The back half of a prosthetic palm carries four finger units. Datum: wrist centre; x to the thumb, y to the palm, z to the fingers.
- Knuckles (x, y, z; lean to the little-finger side): −24.5, −3.5, 84, 3°; −4.5, −6, 90, 2.5°; 15.5, −6, 93, 1°; 35.5, −5.5, 90, 0°.
- Each unit's neck spans x −10 to 2.9 from its knuckle, with its back at y −6.5. Side pads widen it to x −10.7 and 3.3 from z −30 to −40, and a rib at x −1.9 to 1.5 slopes out of its back, to y −7.9 at z −42. Two M2 screws enter it from behind at x −4.5, z −19 and −31. Its head, 19 mm wide, starts at z −15; its motor ends at z −61.
- Palm half: meets at y −1; M2 screws at (x, z) ±18.5, 6.5; −16.9, 65.3; 22.1, 73.2.
- Wrist hub, held by both halves: a 42 mm disc up to z 0.9, neck 24 mm round, then a 27 × 25 mm flange from z 3.5 to 7. Leads pass its centre.
- Circuit board 44 × 29 × 1.2 mm, the centre of its back face at (1, −13.7, 26.5); M2 screws at (x, z) −17.5, 15.5 and 19.5, 37.5.
- Load: 13 N on a fingertip, toward the back, up to 87 mm past its knuckle.
- 100 a year.

One hundred shells a year, full of bosses, suit filament printing in ABS. The shell prints hollow side down, so that no support marks the visible back.

- The wall is 2 mm, thinned to about 1.3 mm beside the little finger's neck, and the outside is a smooth loft from a round wrist to a flat, wide knuckle end.
- A finger's load levers on its two screws: 13 N × 106 mm / 12 mm is about 115 N on the far one. So the wall thickens to solid pads that back each neck and take the sunk heads.
- The finger end is stepped to each knuckle's height, with 0.2 mm to the unit's head.
- The wrist end is solid up to z 9, with a pocket that traps the hub's flange. The hand's pull then goes into plastic all round rather than into screws.
- Bosses take inserts for the palm half and the board. Two plain rests hold up the board's free corners.

The model, in CadQuery:

```python
"""Back shell."""

import math
import cadquery as cq

PLAY = 0.3  # between printed faces that move
FIT = 0.2  # between printed faces that nest
WALL = 2
LEAD_IN = 0.3
FAR = 60  # overrun of cuts
M2_CLEAR = 2.4
M2_SINK = 4.5
M2_INSERT = 3
M2_INSERT_L = 3
BOSS_D = 6
PIN_D = 2
CROSS_PIN_L = 14
FINGERS = {
    "little": (-24.5, -3.5, 84, -3, 24),
    "ring": (-4.5, -6, 90, -2.5, 30),
    "middle": (15.5, -6, 93, -1, 35),
    "index": (35.5, -5.5, 90, 0, 30),
}
SEAM_Z = -15
NECK_X = (-10, 2.9)
NECK_BACK = -6.5
SLEEVE_WALL = 1.3
THRUST_PAD = (11.5, 9)  # size of the flat pads on both sides of the neck
BACK_SCREW_X, BACK_SCREW_Y, BACK_SCREW_Z = -4.5, -9.2, (-19, -31)
MOTOR_W = 12
MOTOR_H = 10
GEARBOX_L = 9
MOTOR_L = 24
MOTOR_PLAY = 0.1
CUP_FLOOR = 1
THRUST_PIN_Z = 1.2
END_FLOAT = 0.2  # the play of the unit's lead screw along its axis
MOTOR_GAP = THRUST_PIN_Z + PIN_D / 2 + END_FLOAT  # between the motor's gearbox and the lead screw
SCREW_AT, SCREW_TILT = (-3.7, 5.9, -9.5), 7  # where the bearing of the unit's lead screw ends, from the knuckle; the lead screw's tilt
SCREW_L = 21.2
SPRING_AT = (3.5, -5.6, -19)
SPRING_D = 3.4
TAB_REACH = 2.9
TAB_ROOM = SPRING_AT[1] - TAB_REACH - PLAY
PALM_ROWS = [
    (1, -22, 22.5, -19, 19.5, 2.1, 2.1),
    (5, -25.5, 25.5, -20, 20.3, 2.3, 2.3),
    (11, -29, 29.5, -20.4, 20.5, 2.6, 2.7),
    (22, -33, 35, -20, 20.5, 3, 3.2),
    (33, -34.7, 38.5, -19.3, 20.1, 3.4, 3.6),
    (44, -35.3, 40.2, -18.3, 19.2, 3.7, 4.1),
    (56, -35.5, 42, -17.2, 16.5, 4, 5),
    (72, -35.5, 44.7, -16.2, 13, 4, 6),
    (88, -35.2, 44.7, -15, 11, 4, 6),
]
PALM_WIDEST = -3
SPLIT_Y = -1
PALM_SCREWS = [(-18.5, 6.5), (18.5, 6.5), (-16.9, 65.3), (22.1, 73.2)]
HUB_Z = (-1.5, 0.9, 3.5, 7)
HUB_NECK_D = 24
HUB_FLANGE, HUB_ROOF = (27, 25), 9
HAND_BOARD_AT = (1, -13.7, 26.5)
HAND_BOARD_HOLES = [(18.5, -11), (-18.5, 11)]


def sin(degrees):
    return math.sin(math.radians(degrees))


def cos(degrees):
    return math.cos(math.radians(degrees))


def pos(x=0, y=0, z=0):
    return cq.Location((x, y, z))


def spot(place, x=0, y=0, z=0):
    return (place * pos(x, y, z)).toTuple()[0]


def block(x, y, z):
    """A box between two values on each axis."""
    return (
        cq.Workplane()
        .box(x[1] - x[0], y[1] - y[0], z[1] - z[0], centered=False)
        .translate((x[0], y[0], z[0]))
    )


def cut_at(part, places, tool):
    """Cuts a tool, drawn at the origin, out of the part at each place."""
    for at in places:
        part = part.cut(tool.val().moved(at))
    return part


def bore(part, places, d, length):
    """A round hole from each place along its z; backward if the length is negative."""
    return cut_at(part, places, cq.Workplane().circle(d / 2).extrude(length))


def turned(points):
    """A solid of revolution about z, from points (radius, z)."""
    return cq.Workplane("XZ").polyline(points).close().revolve(360, (0, 0, 0), (0, 1, 0))


def seat(part, places, d, depth):
    """Holes with a lead-in, for inserts and pins."""
    r = d / 2
    tool = turned([(0, -depth), (r, -depth), (r, -LEAD_IN), (r + LEAD_IN, 0), (0, 0)])
    return cut_at(part, places, tool)


def sink(part, places, depth, clear=M2_CLEAR, head=M2_SINK):
    """Seats for countersunk screws whose heads lie at these places."""
    r, top = clear / 2, head / 2
    tool = turned([(0, -depth), (r, -depth), (r, r - top), (top, 0), (top, 6), (0, 6)])
    return cut_at(part, places, tool)


def outline_at(z, x0, x1, y0, y1, n_back, n_palm, widest):
    """Two half superellipses that meet at the widest line."""
    x, half, edges = (x0 + x1) / 2, (x1 - x0) / 2, []
    for high, n in ((y0 - widest, n_back), (y1 - widest, n_palm)):
        turns = [k * 180 / 400 for k in range(401)]
        fine = [
            cq.Vector(
                x + half * math.copysign(abs(cos(t)) ** (2 / n), cos(t)),
                widest + high * (sin(t) ** (2 / n) if 0 < t < 180 else 0),
                z,
            )
            for t in turns
        ]
        run = [0]
        for a, b in zip(fine, fine[1:]):
            run.append(run[-1] + (b - a).Length)
        points, i = [fine[0]], 0
        for k in range(1, 14):
            s = run[-1] * k / 14
            while run[i + 1] <= s:
                i += 1
            points.append(fine[i] + (fine[i + 1] - fine[i]) * ((s - run[i]) / (run[i + 1] - run[i])))
        points.append(fine[-1])
        ways = [cq.Vector(0, math.copysign(run[-1] / 14, way * high), 0) for way in (1, -1)]
        edges.append(cq.Edge.makeSpline(points, tangents=ways, parameters=list(range(15)), scale=False))
    return cq.Wire.assembleEdges(edges)


def even(rows, count):
    """Rows at even steps, on curves that pass through the given ones and never overshoot them."""
    steps = [math.hypot(b[0] - a[0], max(abs(v - u) for u, v in zip(a[1:5], b[1:5]))) for a, b in zip(rows, rows[1:])]
    rates = [[(v - u) / h for u, v in zip(a, b)] for a, b, h in zip(rows, rows[1:], steps)]
    slopes = [rates[0], *([2 * p * q / (p + q) if p * q > 0 else 0 for p, q in zip(a, b)] for a, b in zip(rates, rates[1:])), rates[-1]]
    out = []
    for i in range(count):
        s, k = i * sum(steps) / (count - 1), 0
        while k < len(steps) - 1 and s > steps[k]:
            s, k = s - steps[k], k + 1
        t, h = s / steps[k], steps[k]
        out.append([(1 + 2 * t) * (1 - t) ** 2 * a + t * (1 - t) ** 2 * h * p + t * t * (3 - 2 * t) * b + t * t * (t - 1) * h * q for a, b, p, q in zip(rows[k], rows[k + 1], slopes[k], slopes[k + 1])])
    return out


def body(rows, wall=0, widest=0, count=16):
    """A smooth solid along z through the rows, or the one that lies a wall inside it."""
    rows = even(rows, count)
    near = [(rows[max(k - 1, 0)], rows[min(k + 1, count - 1)]) for k in range(count)]
    inner = [(r[0], *(r[i] + wall * math.hypot(1, (b[i] - a[i]) / (b[0] - a[0])) * (1 if i % 2 else -1) for i in range(1, 5)), *r[5:]) for r, (a, b) in zip(rows, near)]
    return cq.Workplane(obj=cq.Solid.makeLoft([outline_at(*r, widest) for r in inner]))


def palm_body(wall=0):
    return body(PALM_ROWS, wall, PALM_WIDEST, 14)


KNUCKLES = {name: cq.Location((x, y, z), (0, 1, 0), fan) for name, (x, y, z, fan, _) in FINGERS.items()}
TO_BACK = cq.Location((0, 0, 0), (1, 0, 0), 90)
TO_PALM = cq.Location((0, 0, 0), (1, 0, 0), -90)
SCREW = cq.Location(SCREW_AT, (1, 0, 0), -SCREW_TILT)
SCREW_END = -CUP_FLOOR - SCREW_L
FINGER_MOTOR = SCREW * cq.Location((0, 0, SCREW_END - MOTOR_GAP), (0, 0, 1), 90)
BACK_SCREWS = [pos(BACK_SCREW_X, BACK_SCREW_Y, z) * TO_BACK for z in BACK_SCREW_Z]
PALM_JOINTS = [pos(x, SPLIT_Y, z) * TO_PALM for x, z in PALM_SCREWS]
HAND_BOARD_PLACE = cq.Location(cq.Plane(HAND_BOARD_AT, (-1, 0, 0), (0, 1, 0)))
HAND_BOARD_SEATS = [HAND_BOARD_PLACE * pos(*at) for at in HAND_BOARD_HOLES]


def cartridge_neck(grow=0):
    """The part of a knuckle block that lies inside the palm, as a solid."""
    (x0, x1), side, end = NECK_X, MOTOR_W / 2 + MOTOR_PLAY + SLEEVE_WALL + grow, SCREW_END - MOTOR_GAP - GEARBOX_L - grow
    back = (NECK_BACK - spot(SCREW, z=end)[1]) / cos(SCREW_TILT)
    tail = [spot(SCREW, 0, y, z)[1:] for y, z in ((back, end), (side, end), (side, SCREW_END))]
    neck = (
        cq.Workplane("YZ", origin=(x0 - grow, 0, 0))
        .polyline([(NECK_BACK, SEAM_Z), *tail, (tail[-1][0], SEAM_Z)])
        .close()
        .extrude(x1 - x0 + 2 * grow)
    )
    neck = neck.edges().filter(lambda e: abs(e.tangentAt(0).z) > 0.95 and e.Center().y > 0).chamfer(1.2)
    neck = neck.edges("|Z and <Y").chamfer(1.5)
    # a rib that stands out of the neck's back
    rib = block((-SPRING_D / 2 - grow, SPRING_D / 2 + grow), (-1 - grow, 1), (end, SCREW_END + grow))
    neck = neck.union(cq.Workplane(obj=rib.val().moved(SCREW * pos(SPRING_AT[0], TAB_ROOM))))
    pads = (
        cq.Workplane()
        .box(THRUST_PAD[0] + 2 * grow, THRUST_PAD[1] + 2 * grow, CROSS_PIN_L + 2 * grow)
        .edges("|Z")
        .fillet(2)
    )
    return neck.union(cq.Workplane(obj=pads.val().moved(FINGER_MOTOR * pos(0, 0, -1) * TO_PALM)))


def steps(part, z, y=(-FAR, FAR), half=10.3):
    """Takes off all that lies above z, counted from each knuckle."""
    for name, at in KNUCKLES.items():
        part = cut_at(part, [at], block((-half, FAR if name == "index" else half), y, (z, FAR)))
    return part


def hub_seat(part):
    """The pocket in both shells that traps the wrist hub."""
    part = bore(part, [pos()], HUB_NECK_D + 2 * FIT, HUB_Z[2])
    flange = cq.Workplane(origin=(0, 0, HUB_Z[2])).box(
        HUB_FLANGE[0] + FIT, HUB_FLANGE[1] + FIT, HUB_Z[3] - HUB_Z[2] + FIT, centered=(True, True, False)
    )
    return bore(part.cut(flange), [pos()], 14, HUB_ROOF + 1)


def cartridge_room(part):
    """Clears a shell for the four knuckle blocks and the motors that stand out of them."""
    r, h = MOTOR_W / 2 + PLAY, MOTOR_H / 2 + PLAY
    x = -math.sqrt(r**2 - h**2)
    tail = (
        cq.Workplane()
        .moveTo(r, -h)
        .lineTo(r, h)
        .lineTo(x, h)
        .threePointArc((-r, 0), (x, -h))
        .close()
        .extrude(-MOTOR_L - PLAY)
    )
    part = cut_at(part, KNUCKLES.values(), cartridge_neck(FIT))
    return cut_at(part, [at * FINGER_MOTOR for at in KNUCKLES.values()], tail)


room = palm_body(WALL).cut(block((-FAR, FAR), (-FAR, FAR), (0, HUB_ROOF)))
# pads under the knuckle blocks
pad = block((NECK_X[0] - 1, NECK_X[1] - 0.6), (-FAR, NECK_BACK + 0.5), (BACK_SCREW_Z[1] - 3.5, 0))
room = cut_at(room, KNUCKLES.values(), pad)
room = bore(room, [at * pos(0, 0, 2) for at in PALM_JOINTS], BOSS_D, -FAR)
room = bore(room, HAND_BOARD_SEATS, BOSS_D, -FAR)
room = bore(room, [HAND_BOARD_PLACE * pos(x, -y) for x, y in HAND_BOARD_HOLES], 4, -FAR)  # rests under the free corners

shell = palm_body().cut(room).cut(block((-FAR, FAR), (SPLIT_Y, FAR), (0, 2 * FAR)))
shell = steps(shell, SEAM_Z - FIT)
shell = cut_at(shell, [KNUCKLES["little"]], block((-FAR, 0), (-FAR, FAR), (SEAM_Z - FIT, FAR)))
shell = cartridge_room(shell)
shell = hub_seat(shell)
shell = sink(shell, [at * screw for at in KNUCKLES.values() for screw in BACK_SCREWS], 3)
shell = seat(shell, PALM_JOINTS, M2_INSERT, 5.5)
shell = seat(shell, HAND_BOARD_SEATS, M2_INSERT, M2_INSERT_L + 0.6)

result = shell
```
